- Main carrier of a pneumatic needle gripper for bread. Everything else hangs from it or stands on it.
- Datum: centre of its upper face; x along the needle rows, y across.
- On top: an air cylinder, 29 mm square, with four M4 threads on an 18 mm square. Its 8 mm rod passes down through the centre.
- On top: four round bosses on a 57 mm square, with 8.8 mm spigots. They carry the gripper's weight, and up to 100 N when the machine presses it down.
- Below: two upright end plates at x = ±40 mm, reaching y = ±40.5 mm, with their top corners cut back 2.2 mm. Each has two pegs, 5.7 mm across and 1.6 mm high, at y = ±28.5 mm. M4 screws with 8 mm heads enter the pegs from above.
- A removable guard reaches up to 13.5 mm below the datum, out to y = ±41.5 mm.
- Load: up to 121 N from the cylinder, along its rod.
- Washed often, near food. 300 a year.

The plate has to hold the cylinder square and fix the end plates without adjustment. I make it from 2 mm 304 sheet, laser cut, with two bends. Two millimetres is more than the 1.6 mm pegs, so the screw heads clamp the sheet and not the pegs.

Left flat, an 86 mm wide sheet would sag about 0.12 mm under 121 N over the 80 mm between the end plates. Flanges 10 mm deep along both long edges stiffen it, and stop 3.5 mm above the guard. The inside bend radius is 2 mm, which the cut corners of the end plates clear.

The peg holes are 5.8 mm, for 0.1 mm of play. They are reamed after the bosses are welded in, because welding heat would move them. The boss holes are 9 mm for the 8.8 mm spigots, the cylinder's screw holes 4.5 mm, and the rod hole 13 mm.

CAD program (CadQuery, mm):

```python
"""Top plate."""

import cadquery as cq

M4_CLEAR = 4.5
LEAD_IN = 0.3
LENGTH, TOP_W, TOP_T, TOP_FLANGE, TOP_BEND_R = 90, 86, 2, 10, 2
ROD_HOLE_D = 13
TOP_SCREW_Y = 28.5
PEG_HOLE_D = 5.8  # reamed H7 after welding, under the top screws' heads
BOSS_XY = 28.5
BOSS_HOLE_D = 9
END_X = 40
CYL_HOLES = 18


inside = (
    cq.Workplane("XY", origin=(0, 0, -TOP_T - TOP_FLANGE))
    .box(LENGTH, TOP_W - 2 * TOP_T, TOP_FLANGE, centered=(True, True, False))
    .edges("|X and >Z")
    .fillet(TOP_BEND_R)
)

plate = (
    cq.Workplane("XY", origin=(0, 0, -TOP_FLANGE))
    .box(LENGTH, TOP_W, TOP_FLANGE, centered=(True, True, False))
    .edges("|X and >Z")
    .fillet(TOP_BEND_R + TOP_T)
    .cut(inside)
)

plate = (
    plate.copyWorkplane(cq.Workplane("XY"))
    .pushPoints([(0, 0)])
    .hole(ROD_HOLE_D)
    .rarray(CYL_HOLES, CYL_HOLES, 2, 2)
    .hole(M4_CLEAR)
    .copyWorkplane(cq.Workplane(cq.Plane((0, 0, -TOP_T), (1, 0, 0), (0, 0, -1))))
    .rarray(2 * END_X, 2 * TOP_SCREW_Y, 2, 2)
    .cskHole(PEG_HOLE_D, PEG_HOLE_D + 2 * LEAD_IN, 90)
    .copyWorkplane(cq.Workplane("XY"))
    .rarray(2 * BOSS_XY, 2 * BOSS_XY, 2, 2)
    .hole(BOSS_HOLE_D)
)

result = plate
```
